The fingertips of a data glove feel touch through a 0.15 mm pressure film, and this piece is the soft surface that covers the film and grips the object. Seen from the end joint's axis, the film lies on a hard thimble of 10.0 mm radius about a line 1.0 mm below that axis, straight from x 2.7 to 8.5 and then a half ellipse to x 23.6, on the palm side only, up to 1.5 mm below the line, where the thimble's bare side wall stands out to 10.9 mm radius; four slits 0.5 mm wide part the film over the nose, and film and thimble are cut back on a slant, to about x 10 at the bottom, so that the bent finger is not pinched. It must pass on touches from 0.1 N, bear a 30 N pinch and sweat, and be made 1,200 times a year.

A touch of 0.1 N has to get through, so the skin is soft and thin: silicone, 0.75 mm over the film. That brings its outside to 10.9 mm radius, flush with the thimble's side wall, so no edge catches on an object.

It is moulded straight over the film. The silicone flows into the four slits and is 0.9 mm thick there, which keeps it from shifting but does not hold it down: the slits are only 0.15 mm deep and have straight walls. Silicone does not bond to the film's bare polyimide either, so the film must be cleaned and coated with a primer for silicone before it goes into the mould. The primer is only some thousandths of a millimetre thick, and does not spread the pressure as a layer of glue would. The shape is a simple open shell, so one small mould serves all four fingers.

Where thimble and film are cut back, the skin alone goes on to x 2.7. The bent finger then meets a soft flap in place of a hard rim. How much of a light touch the 0.75 mm absorbs, and how it wears under 30 N pinches, has to be tested.

The part in build123d (millimetres):

```python
"""Skin."""

import functools
from build123d import *

SEAM = 2.7  # from the end joint's axis to the rear rim of the skin
FINGER = 8.2  # from a bend axis up to the back of the gloved finger
HALVES = (10.5, 10.5, 9.7)
LEAF = 1.2
TIP_L = 24.5
NOSE = 16
THIMBLE_WALL, SKIN, FILM, SKIN_LOW = 1.7, 0.75, 0.15, 1.5  # the skin begins that far under a thimble's middle
RELIEF = 0.7  # by that part of its radius the hard shell is cut back on the palm side, where only the skin goes on to the rim
DARTS, DART_W = (-54, -18, 18, 54), 0.5  # slits that part the touch film into petals over the nose


def side_plane(y):
    """Sketch plane across a link at y: its x is X and its y is Z."""
    return Plane((0, y, 0), x_dir=(1, 0, 0), z_dir=(0, -1, 0))


@functools.cache
def outline(*corners):
    """A face through corners (x, y) or (x, y, radius)."""
    with BuildSketch(mode=Mode.PRIVATE) as face:
        with BuildLine():
            Polyline([c[:2] for c in corners], close=True)
        make_face()
        for c in corners:
            if len(c) > 2:
                fillet(face.vertices().sort_by_distance(c[:2])[0], c[2])
    return face.sketch


def across(face, y0, y1, mode=Mode.ADD):
    """Extrudes a side view from y0 to y1."""
    return extrude(side_plane(y0) * face, y1 - y0, dir=(0, 1, 0), mode=mode)


def upright(face, z0, z1, mode=Mode.ADD):
    """Extrudes a plan from z0 to z1."""
    return extrude(Plane.XY.offset(z0) * face, z1 - z0, dir=(0, 0, 1), mode=mode)


def block(x0, x1, y0, y1, z0, z1, mode=Mode.ADD):
    return upright(outline((x0, y0), (x1, y0), (x1, y1), (x0, y1)), z0, z1, mode)


def cup(half):
    """A thimble's outside radius, and the height of its middle."""
    return half + LEAF, FINGER + THIMBLE_WALL - half - LEAF


def fingertip(length, half, inset, start=SEAM, mode=Mode.ADD):
    """The thimble's outside, or what lies inset under it."""
    radius, middle = cup(half)[0] - inset, cup(half)[1]
    with BuildSketch(Plane.XZ, mode=Mode.PRIVATE) as face:
        with Locations((length - NOSE, middle)):
            Ellipse(NOSE - inset, radius)
            Rectangle(2 * NOSE, 4 * radius, align=(Align.MAX, Align.CENTER), mode=Mode.SUBTRACT)
            Rectangle(length - NOSE - start, radius, align=(Align.MAX, Align.MIN))
            Rectangle(4 * NOSE, 2 * radius, align=(Align.CENTER, Align.MAX), mode=Mode.SUBTRACT)
    return revolve(face.sketch, Axis((0, 0, middle), (1, 0, 0)), mode=mode)


def pad_layer(length, half, outer, inner):
    """A layer on the palm side of a thimble, between two depths."""
    with BuildPart(mode=Mode.PRIVATE) as layer:
        fingertip(length, half, outer)
        fingertip(length, half, inner, SEAM - 1, Mode.SUBTRACT)
        block(0, length + 2, -2 * half, 2 * half, cup(half)[1] - SKIN_LOW, 2 * half, Mode.SUBTRACT)
    return layer.part


def cut_relief(half):
    """Takes off what would pinch the bent finger."""
    radius, middle = cup(half)
    across(outline((0, middle - SKIN_LOW), (SEAM, middle - SKIN_LOW), (SEAM + RELIEF * (radius + 1), middle - radius - 1), (0, middle - radius - 1)), -2 * half, 2 * half, Mode.SUBTRACT)


def cut_darts(length, half):
    radius, middle = cup(half)
    for angle in DARTS:
        with Locations(Pos(length - NOSE / 2, 0, middle) * Rot(angle, 0, 0)):
            Box(NOSE, DART_W, 2 * radius, align=(Align.MIN, Align.CENTER, Align.MAX), mode=Mode.SUBTRACT)


length = TIP_L
half = HALVES[2]

with BuildPart(mode=Mode.PRIVATE) as under:
    fingertip(length, half, SKIN, SEAM - 1)
    cut_relief(half)
    cut_darts(length, half)
with BuildPart() as pad:
    add(pad_layer(length, half, 0, SKIN + FILM))
    add(under.part, mode=Mode.SUBTRACT)

result = pad.part
```
